Welded ribs stiffen the top platen of a press and pass its load to six cross beams. You are designing the rib's upper flange, in two equal pieces that meet at mid-length.

- Rib below it: a web 8 mm thick, 86 mm high and 6,400 mm long, on a lower flange 110 x 12 mm.
- Cross beams lie at 550, 1,650 and 2,750 mm from mid-length, both ways. Each bears on the flange through a steel packer 178 mm long that is welded to both.
- The platen pushes the rib up. Between two beams this bends it with 4.8 kNm; at a beam up to 44 kN passes through.
- The rib must stay well under half of its yield stress.
- Need: 96 pieces a year.

Without an upper flange, the web's top edge would see about 240 MPa: 4.8 kNm on a section modulus of 20 cm³. A 50 x 10 mm S355 flat raises that to 53 cm³ and brings the stress down to 91 MPa.

The bar is sawn to 3,200 mm, half the web's length. The halves are butt-welded in the middle of a span, so that weld needs full penetration. Between square ends, a weld from above would not fuse through 10 mm of closed joint. Each piece's meeting end is therefore bevelled from the flat face, 30° off square, down to a 2 mm nose on the web's side. That makes the bevel 8 mm deep over the land, but only 2 mm at the edges, which are 4 mm thick: a straight cut would leave no nose there, so the bevel is ground as three flats. The noses are set 2 mm apart for welding, so that the root fuses through; the flange then stands 1 mm past the web at each end of the rib, where nothing is in its way.

Its flat face looks up and gives the packers a 50 mm wide seat. At a beam, 44 kN over 178 mm of an 8 mm web is only 31 MPa, so no stiffeners are needed there.

The edges on the web's side are ground from a 24 mm land down to 4 mm. The land leaves 8 mm on each side of the web for its fillet welds. There are no holes, as everything that meets this piece is welded.

The model, in CadQuery:

```python
"""Rib cap, drawn upside down: its flat upper face lies on z = 0, and the web's side looks along +z.

It runs along y, with the origin at the middle of this piece, not of the rib. Its +y end meets the other half.
"""

import math

import cadquery as cq

PLATEN_L = 6400
RIB_CAP = (50, PLATEN_L / 2, 10)
RIB_CAP_LAND = 24
RIB_EDGE = 4
WELD_BEVEL, WELD_NOSE = 30, 2  # degrees off square; what is left of the end on the web's side


def both_sides(half):
    return half + [(-a, b) for a, b in reversed(half)]


def tapered_flange(size, land):
    return both_sides([(size[0] / 2, 0), (size[0] / 2, RIB_EDGE), (land / 2, size[2])])


outline = tapered_flange(RIB_CAP, RIB_CAP_LAND)
thickness = RIB_CAP[1]

piece = cq.Workplane("XZ").polyline(outline).close().extrude(thickness / 2, both=True)

# The bevel cuts away the outline less the nose, along its own slope, so that the nose follows the taper
bevel = math.radians(WELD_BEVEL)
slope = cq.Vector(0, -math.sin(bevel), -math.cos(bevel))
weld_prep = (
    cq.Workplane(cq.Plane(origin=(0, thickness / 2, 0), xDir=(1, 0, 0), normal=slope))
    .polyline([(x, (z - WELD_NOSE) * -slope.y) for x, z in outline])
    .close()
    .extrude(RIB_CAP[2], both=True)
)

result = piece.cut(weld_prep)
```
